A cable reel stands on the lower edges of its two side plates, and each plate reaches 23.5 mm below the crossbars that join them. Set down hard, a foot can be pushed inward with about 500 N at the ground. Please design a piece for each of these four corners that backs the plate there.

Count from the axis of the M5 countersunk screw that comes through the 5 mm plate, 16 mm long. The crossbar's flat underside is 12.5 mm above it, 45 mm wide and centred on it; the ground is 11 mm below. The plate's inner face is flat. The piece must not carry the reel itself, since the plates' edges do that. Wet grass and mud are normal. 1,200 a year.

A plain block fills the corner between plate and crossbar. If the foot is pushed inward, the block's inner top edge rises against the bar's underside and stops it. At 15 mm depth that edge takes about 500 × 23.5 / 15 = 780 N, which aluminium bears easily.

I make it 45 mm wide like the bar and 22 mm high, so it ends 1.5 mm above the ground and the plate's edge still does the standing. One M5 thread is enough, because the flat top lies along the bar and keeps the block from turning. The thread goes right through; the screw uses 11 mm of it.

It is milled from 6061, which stands wet grass and mud without a coating. The two upright edges that face into the reel are rounded to 4 mm.

CAD program (build123d, mm):

```python
"""Foot block. Under each end of the lower crossbars. Z inward from the plate, Y up from its screw."""

from math import radians, sin, tan
from build123d import *

X, Y, Z = Vector(1, 0, 0), Vector(0, 1, 0), Vector(0, 0, 1)


def at(point, way=Z, across=None):
    """A place whose Z axis points along way."""
    return Location(Plane(origin=point, z_dir=way, x_dir=across or (Y if abs(Vector(way).X) > 0.9 else X)))


BAR_W = 45
BAR_H = 15
BARS = [(-83, 31), (-420, 31), (-105, 350.5), (-393, 350.5)]
FOOT_H, FOOT_T, FOOT_SCREW_Z = 22, 15, 11


def xz(y):
    """Sketched in x and z; lengths run toward -Y."""
    return Plane.XZ.offset(-y)


def outline(corners):
    """The face inside corners (u, v) or (u, v, radius)."""
    points, arcs = [Vector(*c[:2]) for c in corners], []
    for k, corner in enumerate(corners):
        p, r = points[k], (*corner, 0)[2]
        a, b = (points[k - 1] - p).normalized(), (points[(k + 1) % len(points)] - p).normalized()
        half = radians(a.get_angle(b)) / 2
        arcs.append((p + a * (r / tan(half)), p + (a + b).normalized() * (r / sin(half) - r), p + b * (r / tan(half))) if r else (p,))
    edges = [Edge.make_three_point_arc(*arc) for arc in arcs if len(arc) == 3]
    edges += [Edge.make_line(a[-1], b[0]) for a, b in zip(arcs, arcs[1:] + arcs[:1]) if (a[-1] - b[0]).length > 1e-5]
    face = Face(Wire(edges))
    return face if face.normal_at().Z > 0 else -face


def pad(plane, length, *shapes, mode=Mode.ADD):
    """Extrudes outlines or sketches from the plane."""
    with BuildSketch(plane) as sketch:
        add([outline(s) if isinstance(s, list) else s for s in shapes])
    extrude(sketch.sketch, amount=length, dir=plane.z_dir, mode=mode)


def spin(profile, places=(Location(),), mode=Mode.ADD):
    """Revolves a profile (radius, z) about the Z axis of each place."""
    solid = Solid.revolve(Plane.XZ * outline(profile), 360, Axis.Z)
    add([place * solid for place in places], mode=mode)


def steps(*lengths):
    """The profile of a solid shaft: its first z, then (diameter, z at which that diameter ends)."""
    z, profile = lengths[0], [(0, lengths[0])]
    for d, end in lengths[1:]:
        profile, z = profile + [(d / 2, z), (d / 2, end)], end
    return profile + [(0, z)]


def drill(points, way, *holes, mouth=0):
    """Holes into a face that looks along way: (diameter, depth) from the widest on; mouth is the width of a 90 degree chamfer."""
    profile = steps(0, *((d, -depth) for d, depth in holes))
    if mouth:
        profile[1:2] = [(holes[0][0] / 2 + mouth, 0), (holes[0][0] / 2, -mouth)]
    spin(profile, [at(p, way) for p in points], Mode.SUBTRACT)


top = BARS[0][1] - BAR_H / 2 - FOOT_SCREW_Z
with BuildPart() as block:
    pad(xz(top), FOOT_H, [(-BAR_W / 2, 0), (BAR_W / 2, 0), (BAR_W / 2, FOOT_T, 4), (-BAR_W / 2, FOOT_T, 4)])
    drill([(0, 0, 0)], -Z, (5, FOOT_T))

result = block.part
```
